A toy ray's loose tail ends in a hollow, spade-shaped tip made as an upper and a lower half. Design the upper half. Datum: the last hinge's axis, x aft, z up from the tail's underside.

- The lower half meets it at z 1.8. Its rim is about 9 mm wide at the hinge, 17.4 mm at x 20, and closes at x 42. It has sockets 1.92 mm across and 1.9 deep at x 11.5 and 27. The joint is permanent.
- The fork of the link ahead has a gap from z 1.65 to 4.7 and holds a fixed 2 mm pin.
- Swing 35 degrees each way, stopped by the link's end faces, which are raked by 30 degrees.
- On top, the look of a ray's sting, without sharp points.
- Children lift the toy here: 5 N pull, or 1.2 N upward at the end.
- Brown, in pool water, 50,000 a year.

Being half of a hollow body, the piece can be moulded in ABS with walls of about 1.3 mm and no slides. It parts at the rim.

At the front a round tongue of 5.4 mm enters the fork. It runs from z 1.8 to 4.55, with 0.15 mm of play at each face, and turns on the pin in a 2.2 mm hole. The faces beside it lean back 5 degrees, which with the link's 30 gives the stop at 35. The upward load makes 1.2 N x 42 mm = 50 N mm. Beside the hole the tongue is 3.2 mm wide and 2.75 high, or 4.0 mm3, so the stress is about 13 MPa.

Two swept barbs form the sting, up to z 16.6 and 12.2, with blunt ends. The larger is 6 mm thick at its foot and the smaller 3.6 mm, so both are cored from inside to avoid sink marks. The larger core starts ahead of the front peg, keeps about 1.5 mm from the barb's front edge and goes up to z 14.5, where it is 1.2 mm wide. If it began behind the peg and ended at z 12.6, lumps of about 4.5 and 3.5 mm would stay solid on walls of 1.3 mm, and both would sink. The smaller core is 1 mm wide at its foot and goes up to z 10.2. The barbs' walls come to between 0.9 and 1.7 mm, with about 2 mm under the blunt ends.

Over each peg a web crosses the core. It is only 0.8 mm thick, because a thicker one would sink too. It runs on down as the peg, a blade 1.8 mm wide that thins to 0.6 mm at its end, so that it leaves the mould. The blade's edges are round: at the rim it is 1.83 by 0.63 mm, and with square corners it would measure 1.94 mm across and jam in the 1.92 mm socket.

Two 1.8 mm pegs locate the lower half while the cement sets. The rim is masked when the piece is sprayed, because cement needs bare plastic.

CAD program (CadQuery, mm):

```python
"""Tail tip."""

import math
import cadquery as cq

RIM_DRAFT = 0.06
CHINE = 1.8  # a link's widest line, and the underside of its tongue
FRONT_RELIEF = 5
KNUCKLE, KNUCKLE_PLAY, LUG_PLAY = 2.7, 0.25, 0.15
KNUCKLE_ROOM = 2 * (KNUCKLE + KNUCKLE_PLAY)
PIN_D, PIN_L, PIN_IN, PIN_PLAY = 2, 6, 1.3, 0.2  # it ends so deep in the upper lug
LINK_WALL = 1.3
TIP = [(-3.5, 4.3, 5.3, 1.8), (-0.5, 4.5, 5.4, 1.8), (2.5, 4.8, 5.5, 2), (5, 5.6, 5.8, 3.1), (8, 6.8, 6.2, 4.8), (14, 8.3, 6.5, 6.4), (20, 8.7, 6.5, 6.6),
       (26, 8.1, 6, 5.9), (32, 6.5, 5, 4.6), (37, 4.4, 3.7, 2.9), (40.5, 2.3, 2.2, 1.7), (42, 0.7, 1, 0.8)]  # x, half width, height above and below the chine
TIP_BARBS = [(4.5, 22.5, 6.3, 16.6, 6, 1.4), (18.5, 30.5, 6.6, 12.2, 3.6, 2)]  # front, rear, foot z, top z, thickness, bow
TIP_PEGS, PEG_D = (11.5, 27), 1.8
BARB_ROOM = [[(6.9, 20.7, 1.5, 6), (7.6, 20.6, 1.45, 7.8), (13.7, 20.5, 1.05, 12.2), (18.2, 20.3, 0.6, 14.5)],
             [(22, 29, 0.5, 5.5), (22.2, 28.9, 0.45, 8.7), (26, 28.8, 0.35, 10.2)]]  # cores out each barb: from x, to x, half width, z
PEG_WEB = [(0.6, 0), (0.8, 11.2)]  # crosses a barb's core and runs down as the peg: thickness, z
GABLE = [(1, 0), (0.99, 0.12), (0.93, 0.24), (0.55, 0.8), (0.42, 1), (0, 1)]  # half sections, as shares of width and height
ROUND = [(1, 0), (0.98, 0.25), (0.88, 0.55), (0.62, 0.85), (0.28, 1), (0, 1)]


def bspline(poles):
    """A clamped, uniform cubic B-spline, drawn through its points at the knots."""
    p = [cq.Vector(*pole) for pole in poles]
    knots = len(p) - 2
    points = [p[0], p[1] * (1 / 4) + p[2] * (7 / 12) + p[3] * (1 / 6)]
    points += [(p[i] + p[i + 1] * 4 + p[i + 2]) * (1 / 6) for i in range(2, knots - 2)]
    points += [p[-2] * (1 / 4) + p[-3] * (7 / 12) + p[-4] * (1 / 6), p[-1]]
    tangents = [(p[1] - p[0]) * 3, (p[-1] - p[-2]) * 3]
    return cq.Edge.makeSpline(points, tangents=tangents, parameters=[float(i) for i in range(knots)], scale=False)


def post(x, y, root, end, d, draft):
    """A boss or core pin along z, d across at its free end."""
    tall = abs(end - root)
    return cq.Solid.makeCone(d / 2 + tall * math.tan(math.radians(draft)), d / 2, tall, cq.Vector(x, y, root), cq.Vector(0, 0, end - root))


def bore(x, y, z0, z1, d):
    return cq.Solid.makeCylinder(d / 2, z1 - z0, cq.Vector(x, y, z0))


def level_ellipse(x0, x1, half, z):
    return cq.Wire.assembleEdges([cq.Edge.makeEllipse((x1 - x0) / 2, half, pnt=cq.Vector((x0 + x1) / 2, 0, z))])


def spine(front, rear, foot, top, thick, bow):
    """A swept thorn on the middle plane: its front edge bows back, its rear edge stands nearly upright."""
    rings = []
    for f in (0, 0.25, 0.5, 0.7, 0.85, 0.95, 1):
        x0, x1 = front + (rear - front - 4.2) * f**bow + 1.2 * f**8, rear - RIM_DRAFT * (top - foot) * f - 0.8 * f**8
        rings.append(level_ellipse(x0, x1, max(thick / 2 * (1 - 0.35 * f) * math.sqrt(1 - 0.8 * f**6), 0.35), foot + (top - foot) * f))
    return cq.Solid.makeLoft(rings)


def arch(x, half, z, high, shape, lean=0.0):
    """An open half section across x, standing on level z."""
    right = [(x - lean * high * h, half * w, z + high * h) for w, h in shape]
    return bspline(right + [(px, -py, pz) for px, py, pz in right[-2::-1]])


def shut(edge):
    return cq.Wire.assembleEdges([edge, cq.Edge.makeLine(edge.endPoint(), edge.startPoint())])


def hinge_plan():
    """The plan behind the hinge: a round knuckle, and faces that meet the neighbour's at the end of the swing."""
    reach = 12
    angle = math.radians(FRONT_RELIEF)
    relief = reach * math.tan(angle)
    x, y = KNUCKLE * math.sin(angle), KNUCKLE * math.cos(angle)
    outline = (
        cq.Workplane("XY", origin=(0, 0, CHINE))
        .moveTo(relief, -reach)
        .lineTo(60, -reach)
        .lineTo(60, reach)
        .lineTo(relief, reach)
        .lineTo(x, y)
        .threePointArc((-KNUCKLE, 0), (x, -y))
        .close()
        .wires()
        .val()
    )
    upper = cq.Workplane("XY", origin=(0, 0, CHINE)).add(outline).toPending().extrude(20, taper=0.6)
    lower = cq.Workplane("XY", origin=(0, 0, CHINE)).add(outline).toPending().extrude(-8)
    return upper.union(lower)


def tongue_cuts():
    """At the hinge: room for both lugs of the fork ahead, and the hole that turns on the pin."""
    return [post(0, 0, 25, PIN_L - PIN_IN - LUG_PLAY, KNUCKLE_ROOM, 0.6), bore(0, 0, -8, CHINE, KNUCKLE_ROOM), bore(0, 0, 0, 25, PIN_D + PIN_PLAY)]


def tip_body(inset=0.0):
    """The spade at the tail's end, above the chine; with an inset, the room in it."""
    rows = [row for row in TIP if not inset or 8 <= row[0] <= 37]
    sections = []
    for k, (x, half, high, _) in enumerate(rows):
        neck = max(0, 1 - max(x - 2, 0) / 9)
        shape = [(w + (nw - w) * neck, h + (nh - h) * neck) for (w, h), (nw, nh) in zip(ROUND, GABLE)]
        end = (-1 if k == 0 else 1 if k == len(rows) - 1 else 0) * bool(inset)
        if end < 0:  # the room starts in the neck
            x, half, high = x - 1.5, half - 0.5, high - 0.3
        sections.append(shut(arch(x, half - 1.1 * inset, CHINE - inset / 4, high - 0.75 * inset, shape, 0.03 * end)))
    return cq.Solid.makeLoft(sections)


def barb_room(rows):
    return cq.Workplane(obj=cq.Solid.makeLoft([level_ellipse(*row) for row in rows], True))


def peg_web(x):
    """A thin wall across x, which thins toward the peg's end."""
    (thin, z0), (thick, z1) = PEG_WEB
    return cq.Workplane("XY", origin=(x, 0, z0)).rect(thin, 8).workplane(offset=z1 - z0).rect(thick, 8).loft(ruled=True)


tip = cq.Workplane(obj=tip_body()).intersect(hinge_plan())
for barb in TIP_BARBS:
    tip = tip.union(spine(*barb))

tip = tip.cut(tip_body(LINK_WALL))
for rows, x in zip(BARB_ROOM, TIP_PEGS):
    tip = tip.cut(barb_room(rows).cut(peg_web(x)))  # ahead of each web and behind it
for tool in tongue_cuts():
    tip = tip.cut(tool)

# Each peg is a slice of a round one, so that its edges fit the round socket
for x in TIP_PEGS:
    tip = tip.union(peg_web(x).intersect(post(x, 0, CHINE + 5.5, CHINE - 1.6, PEG_D, 0.6)))

result = tip
```
